Two upright plates, 100 mm apart, tie the chassis of a 625 kg glass lifter together and hold the foot of its boom-lifting cylinder; 120 are needed a year. Take the cylinder's 30 mm foot pin as datum. The cylinder pushes with up to 56 kN, shared by both plates. Behind and above, each plate joins a column 160 mm deep that leans back 17.5° from a foot 145 mm behind and 140 above. It also joins a horizontal spine, 140 to 340 above, that ends about 260 behind. A 20 mm tie rod crosses 167 behind and 228 above. The tub's floor lies 159 below, a cross wall 585 ahead, and an equipment deck rests 40 above, screwed down with M5 at 127 and 573 ahead.

One plate has to reach spine, column, pin and tub, so its outline is a long low web with a tall rear shoulder. Laser cutting gives that shape without tooling.

S355, 10 mm thick, suits the pin. Half of 56 kN on a 30 mm bore with 9 mm of land between its lead-ins is 104 MPa. The thickness also leaves 2.5 mm beside each M5 thread tapped 13 mm down into the top edge for the deck.

The shoulder runs back to 335 mm behind the pin, so it laps the spine by some 75 mm at mid-height and covers the column's full depth for welding. The front edge slopes down from the column to the deck line with a 40 mm radius. The tie rod passes a 20.5 mm hole. A rounded opening of 250 × 80 mm lies in the lower web. The pin bore is H7.

The part in build123d (millimetres):

```python
"""Frame plate."""

import math
from build123d import *

LEAD_IN = 0.5
PITCH = {3: 0.5, 4: 0.7, 5: 0.8, 6: 1, 8: 1.25, 10: 1.5, 12: 1.75, 16: 2}
LARGE_PIN = 30
SPINE = (100, 200, 6, 10)
FRAME_Y, FRAME_T, PLATE_T = SPINE[0] / 2, 10, 6
TUB_MID = 1120
TUB_Z = 125
FLOOR_Z = TUB_Z + PLATE_T
DECK_Z = 330
DECK_SCREWS = [(x, s * (FRAME_Y + FRAME_T / 2)) for x in (662, 1108) for s in (1, -1)]
BALLAST_BARS = [(-96, 518), (368, 518)]
BALLAST_BAR_D = 20
LIFT_FOOT = (535, 290)


def tan(angle):
    return math.tan(math.radians(angle))


def moved(spots, by):
    return [(u + by[0], v + by[1]) for u, v in spots]


ARC = "arc"


def face(*corners):
    """A flat face through corners (u, v), rounded corners (u, v, radius) and arcs (u, v, ARC) from one neighbour to the other."""
    spots, ends, edges = [Vector(*c[:2]) for c in corners], [], []
    for k, c in enumerate(corners):
        before, here, after = spots[k - 1], spots[k], spots[(k + 1) % len(spots)]
        r = c[2] if len(c) > 2 else 0
        if r is ARC:
            ends.append((before, here, after))
        elif r:
            back, on = (before - here).normalized(), (after - here).normalized()
            half = math.radians(back.get_angle(on)) / 2
            ends.append((here + back * (r / math.tan(half)), here + (back + on).normalized() * (r / math.sin(half) - r), here + on * (r / math.tan(half))))
        else:
            ends.append((here, None, here))
    for (a, middle, b), following in zip(ends, ends[1:] + ends[:1]):
        if middle is not None:
            edges.append(Edge.make_three_point_arc(a, middle, b))
        if (following[0] - b).length > 1e-6:
            edges.append(Edge.make_line(b, following[0]))
    flat = Face(Wire(edges))
    return flat if flat.normal_at().Z > 0 else -flat


def outline(*corners, mode=Mode.ADD):
    add(face(*corners), mode=mode)


def rectangle(u0, u1, v0, v1, r=0, mode=Mode.ADD):
    outline((u0, v0, r), (u1, v0, r), (u1, v1, r), (u0, v1, r), mode=mode)


def holes(d, *spots):
    with Locations(*spots):
        Circle(d / 2, mode=Mode.SUBTRACT)


def about(datum):
    """The sketch plane of a plate whose own origin is that point of the side view."""
    return Plane(origin=(-datum[0], -datum[1], 0), x_dir=(1, 0, 0), z_dir=(0, 0, 1))


def half_section(*corners):
    """Corners (radius, z) of a turned shape."""
    return Plane.XZ * face(*corners)


def aim(spot, way):
    """A place whose z points that way."""
    return Plane(origin=spot, z_dir=way).location


def tap_drill(d, pitch=None):
    return round((d - (pitch or PITCH[d])) * 20) / 20


def tapped(d, spot, way, depth, pitch=None, drilled=None):
    """A blind thread, drilled three pitches deeper unless a depth is given."""
    core, bottom = tap_drill(d, pitch) / 2, drilled or depth + 3 * (pitch or PITCH[d])
    cut = half_section((0, 0), (d / 2, 0), (d / 2, depth), (core, depth), (core, bottom), (0, bottom + core * tan(31)))
    revolve(aim(spot, way) * cut, Axis(spot, way), mode=Mode.SUBTRACT)


def seats(d, t, *spots, datum=(0, 0), z=0):
    """H7 holes for pins and bushes through a plate, with a lead-in at each end."""
    r = d / 2
    for u, v in moved(spots, (-datum[0], -datum[1])):
        cut = half_section((0, 0), (r + LEAD_IN, 0), (r, LEAD_IN), (r, t - LEAD_IN), (r + LEAD_IN, t), (0, t))
        revolve(Pos(u, v, z) * cut, Axis((u, v, 0), (0, 0, 1)), mode=Mode.SUBTRACT)


with BuildPart() as p:
    with BuildSketch(about(LIFT_FOOT)):
        outline((405, FLOOR_Z), (TUB_MID, FLOOR_Z), (TUB_MID, DECK_Z), (630, DECK_Z, 40), (460, 615, 20), (200, 615, 15), (200, 440, 10), (290, 425, 120), (378, 290, 200))
        holes(BALLAST_BAR_D + 0.5, BALLAST_BARS[1])
        rectangle(740, 990, 180, 260, 39, Mode.SUBTRACT)
    extrude(amount=FRAME_T)
    seats(LARGE_PIN, FRAME_T, LIFT_FOOT, datum=LIFT_FOOT)
    for x, _ in DECK_SCREWS[::2]:
        tapped(5, (x - LIFT_FOOT[0], DECK_Z - LIFT_FOOT[1], FRAME_T / 2), (0, -1, 0), 13)

result = p.part
```
